We need the upright that holds the seat post of a child's tricycle. Datum: the point where its axis crosses that of the 28 mm main tube that it is welded to. The two axes stand at 81°.

A bought post, 25.4 mm in diameter, slides in it. The main tube is bored out, so the post may sink to 2 mm below the datum; the seat's clamp then begins 121 mm above the datum. A bought collar with a 30 mm bore, 12 mm high, squeezes your top end onto the post. The post must rise at least 55 mm and still be held over two of its diameters.

Worst load: 100 N sideways on the seat, 440 mm above the datum. Grease and rain will get in. 400 a year.

Post and collar fix the section: a 25.5 mm bore inside 30 mm, which leaves a 2.25 mm wall. I use mild steel tube, reamed after welding so that the post slides freely.

The top stands 110 mm above the datum. The sunk post is then held over 112 mm; less two diameters, 51 mm, it can rise 61 mm. That leaves 11 mm under the seat's clamp. The side load gives 100 × 440 = 44 Nm at the foot, and 44,000 / 1,267 mm³ = 35 MPa.

For the collar to close the tube, one wall is slit from the top, 3 mm wide and 28 mm long. That is more than twice the collar's height, so the wall can bend in. The slit ends in a round, which spares it a sharp corner to crack from. The foot is coped to the main tube at 81°.

CAD program (CadQuery, mm):

```python
"""Seat tube."""

import cadquery as cq

SEAT_LEAN = 10
MAIN_SLOPE = 1
MAIN = (28, 2)
SEAT_TUBE = (30, 2.25)
SEAT_TUBE_L = 110
SLIT_W, SLIT_L = 3, 28

d, wall = SEAT_TUBE
blank = cq.Workplane("XY").circle(d / 2).circle(d / 2 - wall).extrude(SEAT_TUBE_L)

cope = (
    cq.Workplane("XY")
    .cylinder(100, MAIN[0] / 2)
    .rotate((0, 0, 0), (0, 1, 0), 90 + MAIN_SLOPE - SEAT_LEAN)
)

top = SEAT_TUBE_L
slit = (
    cq.Workplane("XZ", origin=(0, 0, top))
    .slot2D(2 * SLIT_L, SLIT_W, 90)
    .extrude(20)
)

result = blank.cut(cope).cut(slit)
```
